- Last pulley of the belt that tilts a robot's hand; it turns a 15 mm cross shaft.
- Positions outward from the face of a 15 × 32 × 9 ball bearing on that shaft:
  - a circlip of 28 clear bore, but 22.9 at its two lugs, 0 to 1.3
  - another pulley, turning at its own speed, ends at 3; its bore there is 32
  - belt centre at 18: AT5, 16 wide, from a 50-tooth pulley, ratio 1:1
  - 5 × 5 key, 20 long, from 4 to 24
  - the shaft ends at 27.5, with an M5 thread for a clamping disc
- The clamping force must pass to the bearing's inner ring only, whose shoulder is 20.4 mm.
- Torque 24 N m at peak, reversing, up to 3,000 rpm.
- Dry closed case. Need: 400 a year.

The pulley sits outside its bearing with another pulley in between, so it needs a slim nose. It is turned from C45, broached for the key, milled at the tip and hobbed.

- **Nose:** a 21 mm tip, chamfered to a 20 mm face, presses on the inner ring alone. Then 26 mm, from 2 to 8, passes the other pulley's bore. The tip is 2 long for the circlip's lugs, which it clears by 0.95 mm all round. With a tip of 1, the 26 mm would overlap them by up to 0.3 mm, rub on them and clamp them against the outer ring; it starts 0.7 mm beyond them instead.
- **Keyway:** its corners lie 10.1 mm from the axis, outside the 20 mm face and only 0.4 under the 21 mm tip. The broach alone would leave a sliver there that can break off, so the keyway is milled open outward through the whole tip, 5 wide. The rest of the tip's face presses on the inner ring.
- **Teeth:** 50 on 78.35, for 1:1. The rim runs from 8 to 28, 20 wide for the 16 mm belt, and starts 5 mm clear of the other pulley.
- **Length:** the outer face stands 0.5 beyond the shaft's end, so the disc clamps the pulley and not the shaft.

A key rather than a spline suits so short a shaft end. 24 N m at 7.5 mm is 3.2 kN; on 2 × 15 mm of flank that is 107 MPa at peak, which C45 bears. The 15.03 bore slides on by hand.

The part in FreeCAD (millimetres):

```python
"""A5 tilt pulley. Z runs outward along the cross shaft, and the bearing's face is at z = 154."""

import math
import FreeCAD as App
import Part
from FreeCAD import Vector

SLIP = 0.03
BEARINGS = {"6002": (15, 32, 9)}
PULLEY_D = {45: 70.4, 50: 78.35}  # AT5 pulleys to ISO 17396, by their teeth
GROOVE_DEEP, GROOVE_FLOOR = 1.1, 2.7  # the belt's teeth bear on the floor
HOB_MODULE, HOB_ANGLE = 1.5, 20  # the flanks stand at 52 degrees for AT5's 50
WRIST_TEETH = 50
WRIST_PULLEY_D = PULLEY_D[WRIST_TEETH]
outside = [(21, 154, 156), (26, 156, 162), (WRIST_PULLEY_D, 162, 182)]  # the tip passes the circlip's lugs
inside = [(15 + SLIP, 154, 182)]


def polar(r, angle):
    return r * math.cos(math.radians(angle)), r * math.sin(math.radians(angle))


def contour(steps, side, edge=0.5):
    """(radius, z) along turned steps, with their outer corners chamfered. side: 1 outside, -1 in a bore."""
    points = []
    for k, (d, start, end) in enumerate(steps):
        for z, way, other in ((start, 1, k - 1), (end, -1, k + 1)):
            rise = side * (d - steps[other][0]) / 2 if 0 <= other < len(steps) else 1
            if rise > edge:
                points += [(d / 2 - side * edge, z), (d / 2, z + way * edge)][::way]
            elif rise:
                points.append((d / 2, z))
    return points


def half_section():
    points = [Vector(r, 0, z) for r, z in contour(outside, 1) + contour(inside, -1)[::-1]]
    return Part.Face(Part.makePolygon(points + points[:1]))


def groove_angle(teeth, r):
    """Half the angle of a pulley's groove, at a radius."""
    floor = PULLEY_D[teeth] / 2 - GROOVE_DEEP
    base = HOB_MODULE * teeth / 2 * math.cos(math.radians(HOB_ANGLE))

    def involute(r):
        return math.tan(math.acos(base / r)) - math.acos(base / r)

    return math.degrees(GROOVE_FLOOR / 2 / floor + involute(r) - involute(floor))


def belt_grooves(teeth, start, end):
    """One lies on +X."""
    radii = [PULLEY_D[teeth] / 2 + rise for rise in (-GROOVE_DEEP, -GROOVE_DEEP / 2, 0.2)]
    left, right = ([Vector(*polar(r, side * groove_angle(teeth, r)), start) for r in radii] for side in (1, -1))
    groove = Part.Face(Part.Wire([
        Part.Arc(*right).toShape(),
        Part.LineSegment(right[2], left[2]).toShape(),
        Part.Arc(*left[::-1]).toShape(),
        Part.LineSegment(left[0], right[0]).toShape(),
    ])).extrude(Vector(0, 0, end - start))
    return [groove.rotated(Vector(0, 0, 0), Vector(0, 0, 1), k * 360 / teeth) for k in range(teeth)]


def keyway_top(shaft, key):
    return shaft / 2 + (2.3 if key < 8 else 3.3)  # DIN 6885


made = half_section().revolve(Vector(0, 0, 0), Vector(0, 0, 1), 360)

_, start, end = outside[-1]
made = made.cut(belt_grooves(WRIST_TEETH, start, end))

shaft, key = BEARINGS["6002"][0], 5
_, start, end = inside[0]
made = made.cut(Part.makeBox(keyway_top(shaft, key), key, end - start, Vector(0, -key / 2, start)))

d, start, end = outside[0]
made = made.cut(Part.makeBox(2, key, end - start, Vector(d / 2 - 1, -key / 2, start)))  # opens the keyway through the tip, too thin there to stay whole

result = made.removeSplitter()
Part.show(result)
```
